- Covers the transmitter parts on a satellite's radio board, so that they don't disturb the other boards.
- The board has four 2.2 mm holes on a 57 × 43 mm rectangle, with bare earthed copper round them and along a 64 × 50 mm outline. The cover must make contact there.
- The radio parts fill 55 × 35 mm, centred, and are up to 7 mm high.
- The next board's parts begin 15 mm above this one.
- Board thickness is 1.6 mm.
- Launch shaking equals 42 g; afterwards it works in vacuum.
- Three a year.

For three covers a year, milling from 6061 plate needs no tool of its own and gives a flat rim. The metal stays uncoated, because rim and bosses have to conduct into the earthed copper.

The outside is 64 × 50 × 10 mm. Walls and roof are 2 mm, so 8 mm is free inside for parts of 7 mm. Two crossing pockets leave a 7 mm square boss in each corner, under the board's holes. Their inner corners have a 3.4 mm radius, which a stout cutter can reach at 8 mm depth.

Each boss has a blind M2 thread 5 mm deep. A 5 mm screw through the board reaches 3.4 mm into it. The cover weighs about 29 g, so 42 g pulls with 12 N, 3 N a screw.

CAD program (OpenSCAD, mm):

```openscad
// Radio shield.

$fn = 96;

PITCH = 0.4;  // M2, ISO 261, coarse
SHIELD = [64, 50, 10];
SHIELD_T = 2;
SHIELD_BOSS = 7;
SHIELD_THREAD = 5;
SHIELD_HOLES = [
    for (i = [-1, 1], j = [-1, 1])
        [i * (SHIELD.x - SHIELD_BOSS) / 2, j * (SHIELD.y - SHIELD_BOSS) / 2]
];
eps = 0.01;

// A hole going up from z = 0.
module hole(d, depth) {
    translate([0, 0, -eps])
        cylinder(d = d, h = depth + eps);
}

// A blind thread, drilled three pitches deeper.
module tapped(d, depth) {
    hole(d, depth);
    hole(d - PITCH, depth + 3 * PITCH);
}

// A rectangle with corners of radius r, extruded from z = 0.
module pad(size, height, r) {
    linear_extrude(height)
        offset(r = r)
            square([size.x - 2 * r, size.y - 2 * r], center = true);
}

module pocket(size, depth, r) {
    translate([0, 0, -eps])
        pad(size, depth + eps, r);
}

difference() {
    pad(SHIELD, SHIELD.z, 3);
    pocket([SHIELD.x - 2 * SHIELD_T, SHIELD.y - 2 * SHIELD_BOSS], SHIELD.z - SHIELD_T, 3.4);
    pocket([SHIELD.x - 2 * SHIELD_BOSS, SHIELD.y - 2 * SHIELD_T], SHIELD.z - SHIELD_T, 3.4);
    for (p = SHIELD_HOLES)
        translate(p)
            tapped(2, SHIELD_THREAD);
}
```
